A busway section needs its middle conductor: 400 A at 690 V, with one branch of 160 A. Origin: the bar's centre; y along, z up.

- Both joint packs take a blade 60 high and 4 thick. The blades end at y ±350 and lie in the same plane as the bar's place in the housing.
- Between them the bar is wrapped in thin polyester film and pressed between two other wrapped bars. Nothing may cut the film.
- A contact blade, 4 thick and 30 long with a square foot, stands on the bar at y -21.5. Its foot is at z 28, and current must pass through the whole foot.
- A short circuit brings 20 kA for 1 s.
- The hall reaches 40 °C.
- One fitter lifts the whole section, so this bar may weigh 0.6 kg at most.
- 3,000 are needed a year.

Since joints and housing hold this bar in one plane, it can be a straight length. It is sawn to 700 from 60 x 4 flat bar with full round edges, which spare the film.

The weight limit settles the metal. The section is 237 mm², so copper would weigh 237 x 700 x 0.00000896 = 1.5 kg, and aluminium weighs 0.45. I use the conductor alloy 6101-T6, tinned so that the contact faces do not oxidise.

At full load it carries 400/237 = 1.7 A/mm². In a short circuit that becomes 20,000/237 = 84 A/mm², for which I estimate a rise of 120 K, to be tested.

A round edge gives the contact blade no seat. It is therefore milled away 2 deep over 30 mm, which leaves a flat the full 4 wide. The blade is butt welded there through 4 x 30 = 120 mm², at 160/120 = 1.33 A/mm².

CAD program (build123d, mm):

```python
"""Middle phase bar."""

from build123d import *

OVERALL_L = 700
BAR_H = 60
BAR_T = 4
EARTH_T = 2
FILM = 0.4  # two full turns of 0.2 polyester, which start and end under the bar's lower edge: no lap adds to the stack's width
END_PITCH = 14  # pole pitch of that joint pack
KNEE_Y = 257.5
FAN_L = 35
BEND_R = 20
STACK_PITCH = BAR_T + 2 * FILM
STACK_W = 4 * STACK_PITCH + EARTH_T + 2 * FILM
STEP = {"PE": -2, "L3": -1, "L2": 0, "L1": 1, "N": 2}  # each pole's place, counted from the straight bar
THICK = {pole: EARTH_T if pole == "PE" else BAR_T for pole in STEP}
MIDDLE_X = STACK_W / 2 - 2.5 * STACK_PITCH
STACK_X = {pole: MIDDLE_X + step * STACK_PITCH + (BAR_T - THICK[pole]) / 2 for pole, step in STEP.items()}
FAN = {pole: MIDDLE_X + step * END_PITCH - STACK_X[pole] for pole, step in STEP.items()}
LIVE = ("L1", "L2", "L3", "N")
TAB_L = 30
TAB_PITCH = 43
TAB_SEAT = BAR_T / 2  # the bar's round edge is milled away here, for a square butt weld through the whole section
TAB_Y = {pole: (place - 1.5) * TAB_PITCH for place, pole in enumerate(LIVE)}
ON_FLOOR = (Align.CENTER, Align.CENTER, Align.MIN)


def bar_section(pole, skin=0):
    """Flat bar, grown by a skin."""
    with BuildSketch() as section:
        if pole in LIVE:
            SlotOverall(BAR_H + 2 * skin, BAR_T + 2 * skin, rotation=90)
        else:
            Rectangle(EARTH_T + 2 * skin, BAR_H + 2 * skin)
            if skin:
                fillet(section.vertices(), skin)
    return section.sketch


def fanned_strip(pole, length, skin=0):
    """A pole's section, grown by a skin, along its path: straight in the housing, set out to the joint's pitch at both ends."""
    half = length / 2
    fan = FAN[pole] if STEP[pole] and half > KNEE_Y else 0
    with BuildPart() as strip:
        with BuildSketch(Plane.XZ.offset(half)):
            with Locations((fan, 0)):
                add(bar_section(pole, skin))
        if fan:
            with BuildLine():
                FilletPolyline((fan, -half), (fan, -KNEE_Y - FAN_L), (0, -KNEE_Y), (0, KNEE_Y), (fan, KNEE_Y + FAN_L), (fan, half), radius=BEND_R)
            sweep()
        else:
            extrude(amount=-length)
    return strip.part


pole = "L2"

with BuildPart() as bar:
    add(fanned_strip(pole, OVERALL_L))
    with Locations((0, TAB_Y[pole], BAR_H / 2 - TAB_SEAT)):  # the tab's seat
        Box(2 * BAR_T, TAB_L, BAR_T, align=ON_FLOOR, mode=Mode.SUBTRACT)

result = bar.part
```
